- Job: strengthen the front wall of a portal leg at its top, where an overhung beam's load enters.
- Datum: middle of the leg's top front edge.
- Leg: steel tube 100 wide, 200 deep, wall 5, outer corners rounded to 10.
- An arm lies on the leg's top and carries the beam, whose middle is 190 in front of the leg.
- Plates on both sides of the leg have their front edges flush with its front face and reach 320 below the datum.
- Load per leg: about 950 N down, with a forward moment of about 400 N m. An emergency stop adds about 600 N horizontally at the top.
- A turning head passes 79 in front of the leg.
- Painted with the portal, indoors.
- 24 a year.

The bare leg could take the bending. Even 390 mm down, 400 + 600 x 0.39 = 634 N m on a section modulus of 146,000 mm³ is only 4 N/mm². What needs help is the wall directly under the arm, so a doubling plate of 3.04 mm is enough.

It is S235, like the leg, and is welded on. It is cut by laser: the outline is flat, and 24 a year justify no tool.

The plate is the leg's full 100 mm wide. Its long edges lie over the tube's rounded corners, where each meets the front edge of a side plate and leaves a notch 3 mm square for the weld. They run straight for 320 mm, as far as the side plates. That weld joins plate to plate, because the tube's corner lies 4 mm behind it. The side plates, themselves welded to the leg, and the tapered edges below tie the plate to the tube.

Below that the plate tapers to a point 72 mm lower. The added stiffness fades out, and no weld crosses the wall square at one height. The corners are rounded to 2 mm.

The model, in CadQuery:

```python
"""Front gusset."""

import cadquery as cq

SHEET = 3.04
TUBE = 100
GUSSET_H, GUSSET_POINT = 320, 72

half = TUBE / 2
gusset = (
    cq.Workplane("XY")
    .polyline([(-half, 0), (-half, -GUSSET_H), (0, -GUSSET_H - GUSSET_POINT), (half, -GUSSET_H), (half, 0)])
    .close()
    .extrude(SHEET)
    .edges("|Z")
    .fillet(2)
)

result = gusset
```
